The angle sensor on a prosthetic knee has its own 4 mm lead, which runs to an overhead cable. This small part holds the lead to the knee's flat outer face, so that a pull doesn't reach the sensor's plug.

Positions are from the knee axis, as distance behind and below:

- The lead lies on the face and runs straight from (31, 27) to (46, 55).
- One M3 thread in the face is at (21, 37). The wall is 4 mm thick there, and the thread goes right through it.
- The sensor's tail ends above this area. Below it, a cable tie crosses the face; its upper edge falls from 56 mm below the axis at 11 mm behind to 61 mm below at 44 mm behind.
- Stand no more than 12 mm off the face, with no sharp edges toward clothing.
- The lead has its plug fitted and must be removable with a hex key.

Quantity: ten a year.

Because the plug is already on, the lead can't pass through a hole. The clamp is a block with a channel open toward the knee's face: lay the lead down, put the block over it and tighten one M3 screw.

The channel has 0.2 mm of clearance round the jacket. Three ribs reach in and press the 4 mm lead to 3.4 mm, so it is gripped at three places without being crushed along its length.

The block is 8 mm high. A 2 mm well lowers the screw's head and leaves 6 mm under it, so a button-head M3 x 10 fills the 4 mm of thread and ends flush inside the knee. The top edges have 1.5 mm chamfers, and the outline's corners are rounded, so clothing slides past. PA12 is kind to the jacket, and printing forms the slanted channel and its ribs in one step.

The model, in build123d:

```python
"""Lead clamp. From the knee axis, x points to the rear and y up, so places below the axis are negative; z points off the knee's face."""

from build123d import *

CLEAR = {3: 3.4, 4: 4.5, 5: 5.5, 6: 6.6}
COVER_WELL = 6.6
CLAMP = [(12, -27, 3), (11, -52, 3), (44, -58, 3), (48, -50, 3), (37, -27, 3)]
CLAMP_H, CLAMP_SCREW, CLAMP_LEAD, CLAMP_BITE = 8, (21, -37), [(31, -27), (46, -55)], 0.6
ENCODER_LEAD_D = 4
DOWN = (Align.CENTER, Align.CENTER, Align.MAX)


def shape(corners, radius=0):
    """A sketch through corners (x, y) or (x, y, radius)."""
    with BuildSketch() as sketch:
        Polygon(*[c[:2] for c in corners], align=None)
        for c in corners:
            if r := (c[2] if len(c) > 2 else radius):
                fillet(sketch.vertices().sort_by_distance((*c[:2], 0))[0], r)
    face = sketch.sketch.face()
    return face if face.normal_at().Z > 0 else -face


def drill(d, depth, mouth=0):
    """A hole down from each location, with a 90 degree mouth."""
    Cylinder(d / 2, depth, align=DOWN, mode=Mode.SUBTRACT)
    if mouth:
        Cone(d / 2, mouth / 2, (mouth - d) / 2, align=DOWN, mode=Mode.SUBTRACT)


(x0, y0), (x1, y1) = CLAMP_LEAD
with BuildPart() as clamp:
    extrude(shape(CLAMP), CLAMP_H)
    chamfer(clamp.faces().sort_by(Axis.Z)[-1].edges(), 1.5)
    with Locations(Plane(((x0 + x1) / 2, (y0 + y1) / 2, ENCODER_LEAD_D / 2), x_dir=(0, 0, 1), z_dir=(x1 - x0, y1 - y0, 0))):
        Cylinder(ENCODER_LEAD_D / 2 + 0.2, 50, mode=Mode.SUBTRACT)
        Box(ENCODER_LEAD_D, ENCODER_LEAD_D + 0.4, 50, align=(Align.MAX, Align.CENTER, Align.CENTER), mode=Mode.SUBTRACT)
        with Locations(*[(ENCODER_LEAD_D / 2 - CLAMP_BITE, 0, z) for z in (-7, 0, 7)]):  # ribs that grip the lead's jacket
            Box(2, ENCODER_LEAD_D + 2, 1.5, align=(Align.MIN, Align.CENTER, Align.CENTER))
    with Locations((*CLAMP_SCREW, CLAMP_H)):
        drill(CLEAR[3], CLAMP_H)
        drill(COVER_WELL, 2)

result = clamp.part
```
